This is the outer part of an LC plug to IEC 61754-20, with its latch: from the nose's front (datum) it needs a 4.42–4.52 mm square nose, a 3.1 bore 3.4 deep, a key 3.3 wide and 3.4 above the axis, and ears 4.3 wide, 5.05 high, catching at 8.5–8.7 and sinking 1.65 to release. Inside, a 2.7 flange head with a 45-degree cone (2.1 across at 3.8) and a 2.75 spring bear forward; behind, it snaps onto and turns on a fixed journal, 3.85 across, with a bead ending at 14.8, a 3.05 groove to 15.3 and a face at 21.65, beside a twin 6.25 away and a stop reaching 1.4 above and below the axis. A sliding ramp in a 2.5 slot lifts the latch's tail at 27, from 2.9 to 5.3 above the axis; the latch holds 30 N, the rear bears 50 N sideways, and 2,000,000 are made yearly.

The bore and nose leave a wall of only 0.685 mm, which our moulders fill in V-0 polyamide 6; a grade with PTFE keeps the ramp's friction low.

The latch is a rocker on a leaf 0.7 mm thick, 3.6 long and 4.3 wide. The leaf runs back to a foot at the rear, so the 30 N stretches it: 30 / 3.0 = 10 MPa, plus some bending. The ears' skirts sink into notches in the nose's corners. These thin the wall to the bore to 0.41 mm along 3 mm, and the socket's wall behind is 0.6 mm; both are thinner than the nose's 0.685 mm, so the moulders must confirm that they fill before the mould is cut.

The rear block is 5.2 mm square, with corners that clear the twin as it turns. Its 4.0 mm socket has two fingers 3.6 mm long, which snap behind the bead. Their slits stop at 18.4, leaving a closed ring 2.1 mm long for the side load. A visor over the stop limits the turn.

The rocker is one side profile and the finger windows face sideways, so the mould's halves draw sideways. Two cores meet at the throat, and a blade forms the gap between the skirts.

The part in CadQuery (millimetres):

```python
"""Plug housing."""

from math import radians, tan
import cadquery as cq

NOSE, NOSE_R, NOSE_CHAMFER = 4.47, 0.4, 0.35
MOUTH_D, MOUTH_DEPTH = 3.1, 3.4
KEY_W, KEY_TOP, KEY_FRONT, KEY_BACK = 3.3, 3.4, 1.2, 5.7
CATCH, EAR_W, EAR_TOP, LEVER_W, LEVER_ANGLE = 8.6, 4.3, 5.05, 2.3, 14
PLAY = 0.1  # a side, between mouldings that slide
ROOT_R = 0.3
BLOCK, BLOCK_R, BLOCK_FRONT, BLOCK_BACK = 5.2, 0.7, 13.3, 20.5
THROAT_D, CONE_FRONT, BORE_FRONT_D, BORE_D, SOCKET_D = 2.1, 3.8, 2.95, 3.1, 4  # bore
SOCKET_FRONT, FINGER_TIP, FINGER_ROOT, FINGER_W, SLIT = 13.9, 14.8, 18.4, 1.8, 0.5  # the closed ring behind the slits bears a sideways pull
HOOK_D, RAMP_FRONT, RAMP_BACK = 3.2, 15.1, 16.3  # inside the fingers
VISOR_Z = 1.5  # the housing's visor meets the body's stop just past 0 and 180 degrees
NOTCH_FRONT, NOTCH_BACK, NOTCH_FLOOR = 6, 9, 1  # the ears' skirts sink into the nose's corners
ROCKER_FRONT, ROCKER_BACK, ROCKER_W, ROCKER_TOP, ROCKER_UNDER = 7.4, 28.4, 4.3, 7.2, 5.5
EAR_FLAT, EAR_UNDER, EAR_FRONT_UNDER = 0.5, 4.1, 4.25
SKIRT_TIP, SKIRT_LAND, SKIRT_UNDER, SKIRT_GAP = 6.2, 0.1, 3.7, 3.2  # they carry the lead-in down to the key's top
WAIST_FRONT, WAIST_BACK, CROWN_BACK, TAIL_FRONT = 13.7, 15, 24.5, 25.5
CROWN_R, TAIL_R, HEEL_R = 6, 2, 1
LEAF_FRONT, LEAF_BACK, LEAF_Z, LEAF_T, LEAF_GAP = 16.1, 19.7, 3.55, 0.7, 0.6  # the rocker's pivot and spring
TOE_Y = 27
TOE_Z = 2.9
TOE_R = 0.4
TOE_ANGLE = 55
BODY_FRONT = 21.5
POCKET_BACK = 28.8
VISOR_BACK = BODY_FRONT - PLAY


def across(y):
    """The workplane across the connector at y; its normal points to the rear, its y axis down."""
    return cq.Workplane(cq.Plane(origin=(0, y, 0), xDir=(1, 0, 0), normal=(0, 1, 0)))


def both_sides(half):
    """A plan outline from its right half."""
    return half + [(-x, y) for x, y in reversed(half)]


def slope(z, angle):
    """The point (y, z) on a slope that rises forward from the latch's toe."""
    return TOE_Y - (z - TOE_Z) / tan(radians(angle)), z


def make_bar(front, back, width, radius):
    """A square bar along the connector with rounded edges."""
    return across(front).rect(width, width).extrude(back - front).edges("|Y").fillet(radius)


def make_skirt_gap():
    """The room between the ears' skirts, under the front of the lever."""
    return (
        cq.Workplane("YZ")
        .polyline([(KEY_BACK, TOE_Z), (CATCH, TOE_Z), (CATCH, EAR_UNDER), (ROCKER_FRONT, EAR_FRONT_UNDER),
                   (ROCKER_FRONT, EAR_TOP), (KEY_BACK, EAR_TOP)])
        .close()
        .extrude(SKIRT_GAP / 2, both=True)
    )


def make_rocker():
    """The latch: ears with a lead-in at the front, a cam tail behind, and under it a leaf that takes the cable's pull lengthwise."""
    toe, heel, tail = (TOE_Y, TOE_Z), (ROCKER_BACK, TOE_Z), (ROCKER_BACK, ROCKER_TOP)
    crown = (CATCH + (ROCKER_TOP - EAR_TOP) / tan(radians(LEVER_ANGLE)), ROCKER_TOP)
    under, over = LEAF_Z - LEAF_T / 2, LEAF_Z + LEAF_T / 2
    root, foot, crook = (LEAF_BACK, under), (VISOR_BACK, over), slope(ROCKER_UNDER, TOE_ANGLE)
    rocker = (
        cq.Workplane("YZ")
        .polyline([(LEAF_FRONT, over + LEAF_GAP), (LEAF_BACK, over + LEAF_GAP), (BODY_FRONT, ROCKER_UNDER),
                   crook, toe, heel, tail, crown, (CATCH, EAR_TOP), (CATCH - EAR_FLAT, EAR_TOP),
                   (SKIRT_TIP, KEY_TOP), (SKIRT_TIP, KEY_TOP - SKIRT_LAND), (CATCH, SKIRT_UNDER), (CATCH, EAR_UNDER),
                   (LEAF_FRONT, under), root, (LEAF_BACK, BLOCK / 2), (VISOR_BACK, BLOCK / 2), foot, (LEAF_FRONT, over)])
        .threePointArc((LEAF_FRONT - LEAF_GAP / 2, over + LEAF_GAP / 2), (LEAF_FRONT, over + LEAF_GAP))
        .close()
        .extrude(EAR_W / 2, both=True)
    )
    for corner, radius in ((toe, TOE_R), (heel, HEEL_R), (tail, TAIL_R), (crown, CROWN_R), (crook, HEEL_R), (root, ROOT_R), (foot, ROOT_R)):
        rocker = rocker.edges(cq.selectors.NearestToPointSelector((0, *corner))).fillet(radius)
    # The lever keeps the standard's width as far as the nose can enter a port
    plan = (
        cq.Workplane("XY")
        .polyline(both_sides([(EAR_W / 2, SKIRT_TIP), (EAR_W / 2, CATCH), (LEVER_W / 2, CATCH), (LEVER_W / 2, WAIST_FRONT),
                              (ROCKER_W / 2, WAIST_BACK), (ROCKER_W / 2, CROWN_BACK), (LEVER_W / 2, TAIL_FRONT),
                              (LEVER_W / 2, POCKET_BACK)]))
        .close()
        .extrude(2 * ROCKER_TOP)
    )
    return rocker.intersect(plan).cut(make_skirt_gap())


def make_housing_bore():
    """Mouth, cone for the flange, spring bore, and the socket with a ramp inside each finger."""
    cone_back = CONE_FRONT + (BORE_FRONT_D - THROAT_D) / 2
    bore = (
        cq.Workplane("XY")
        .polyline([(0, 0), (MOUTH_D / 2, 0), (MOUTH_D / 2, MOUTH_DEPTH), (THROAT_D / 2, MOUTH_DEPTH), (THROAT_D / 2, CONE_FRONT),
                   (BORE_FRONT_D / 2, cone_back), (BORE_D / 2, SOCKET_FRONT), (HOOK_D / 2, SOCKET_FRONT), (HOOK_D / 2, RAMP_FRONT),
                   (SOCKET_D / 2, RAMP_BACK), (SOCKET_D / 2, BODY_FRONT), (0, BODY_FRONT)])
        .close()
        .revolve(360, (0, 0, 0), (0, 1, 0))
    )
    fingers = across(SOCKET_FRONT).rect(BLOCK, FINGER_W).extrude(BLOCK_BACK - SOCKET_FRONT)
    socket = across(SOCKET_FRONT).circle(SOCKET_D / 2).extrude(BLOCK_BACK - SOCKET_FRONT).cut(fingers)
    return bore.union(socket)


housing = make_bar(0, BLOCK_FRONT, NOSE, NOSE_R).faces("<Y").edges().chamfer(NOSE_CHAMFER)
notch_x, notch_y = SKIRT_GAP / 2 - PLAY + NOSE / 2, -NOTCH_FLOOR - NOSE / 2
notches = (
    across(NOTCH_FRONT)
    .pushPoints([(-notch_x, notch_y), (notch_x, notch_y)])
    .rect(NOSE, NOSE)
    .extrude(NOTCH_BACK - NOTCH_FRONT)
    .edges("|Y")
    .fillet(ROOT_R)
)
housing = housing.cut(notches).union(make_bar(BLOCK_FRONT, BLOCK_BACK, BLOCK, BLOCK_R))

# Key block
key = (
    cq.Workplane("YZ")
    .center((KEY_FRONT + KEY_BACK) / 2, KEY_TOP / 2)
    .rect(KEY_BACK - KEY_FRONT, KEY_TOP)
    .extrude(KEY_W / 2, both=True)
    .edges("|X and >Z")
    .fillet(ROOT_R)
)
housing = housing.union(key)

# Visor: the top wall runs on over the body's stop
below_visor = (
    across(BLOCK_BACK)
    .center(0, BLOCK / 2 - VISOR_Z)
    .rect(BLOCK, BLOCK)
    .extrude(VISOR_BACK - BLOCK_BACK)
)
visor = make_bar(BLOCK_BACK, VISOR_BACK, BLOCK, BLOCK_R).cut(below_visor)
housing = housing.union(visor).union(make_rocker()).cut(make_housing_bore())

# A snap finger in each side wall catches behind the seat's bead
tip_gap = (
    cq.Workplane("YZ")
    .center((SOCKET_FRONT + FINGER_TIP) / 2, 0)
    .rect(FINGER_TIP - SOCKET_FRONT, FINGER_W + 2 * SLIT)
    .extrude(BLOCK, both=True)
)
slit_y, slit_z = (SOCKET_FRONT + FINGER_ROOT) / 2, (FINGER_W + SLIT) / 2
slits = (
    cq.Workplane("YZ")
    .pushPoints([(slit_y, -slit_z), (slit_y, slit_z)])
    .slot2D(FINGER_ROOT - SOCKET_FRONT, SLIT)
    .extrude(BLOCK, both=True)
)
result = housing.cut(tip_gap).cut(slits)
```
